- A small piston that keeps spare oil under pressure inside the hollow steel rod of a knee damper.
- It slides in a 7 mm bore, only as the oil warms or is lost.
- Oil on one side is at 1 to 10 bar.
- On the other side, a coil spring 6.5 mm outside, of 0.8 mm wire, must stay centred.
- It seals with a 5 × 1.2 mm O-ring.
- It carries a relief valve 2.5 mm across and 6 mm long, which opens at 12 bar and spills toward the spring. The oil's pressure should hold the valve in place.
- Length available: 10 mm, with whatever centres the spring.
- Production: five a year.

Phosphor bronze slides in a steel bore without seizing, and turns cleanly at this size.

The body is 6.96 mm across and 5 mm long. A groove 1.7 mm wide with a 5 mm root leaves the O-ring 1.0 mm of its 1.2 mm cord, a squeeze of 17 percent.

A spigot 4.6 mm across and 3 mm long enters the spring, whose inside is 4.9 mm. It also gives the length that the relief valve needs. The 2.5 mm valve bore runs 6 mm from the oil side and ends on a shoulder, with a 1.5 mm hole beyond. Oil therefore pushes the valve onto its seat. The valve is too thin to press in, so anaerobic compound seals it in its bore; without it, the spare oil would creep past to the spring. The wall under the seal groove is 1.25 mm. Outside, groove and valve seat are cut in one chucking, so they run true.

CAD program (OpenSCAD, mm):

```openscad
// Reservoir plunger. Its spring keeps 1 to 10 bar on up to 1.75 ml of spare oil. It moves only as the oil warms, is squeezed or is lost, and so rides with the rod

$fn = 96;

PLAY = 0.04;
RESERVE_D = 7;
PLUNGER_H = 5;
PLUNGER_ROOT_D = 5;
PLUNGER_GLAND_W = 1.7;
PLUNGER_SPIGOT_D = 4.6;
PLUNGER_SPIGOT_H = 3;
SPILL_D = 2.5;
SPILL_L = 6;
SPILL_HOLE = 1.5;

// The half section of a turned piece from [diameter, z].
module half_section(points) {
    polygon([for (p = points) [p[0] / 2, p[1]]]);
}

// The four corners of a groove in a half section, from z0 to z1.
function groove(rim, root, z0, z1) = [[rim, z0], [root, z0], [root, z1], [rim, z1]];

d = RESERVE_D - PLAY;
low = (PLUNGER_H - PLUNGER_GLAND_W) / 2;
top = PLUNGER_H + PLUNGER_SPIGOT_H;

rotate_extrude()
    half_section(concat(
        [[SPILL_D, 0], [d - 0.6, 0], [d, 0.3]],
        groove(d, PLUNGER_ROOT_D, low, low + PLUNGER_GLAND_W),
        [[d, PLUNGER_H], [PLUNGER_SPIGOT_D, PLUNGER_H],
         [PLUNGER_SPIGOT_D, top], [SPILL_HOLE, top],
         [SPILL_HOLE, SPILL_L], [SPILL_D, SPILL_L]]
    ));
```
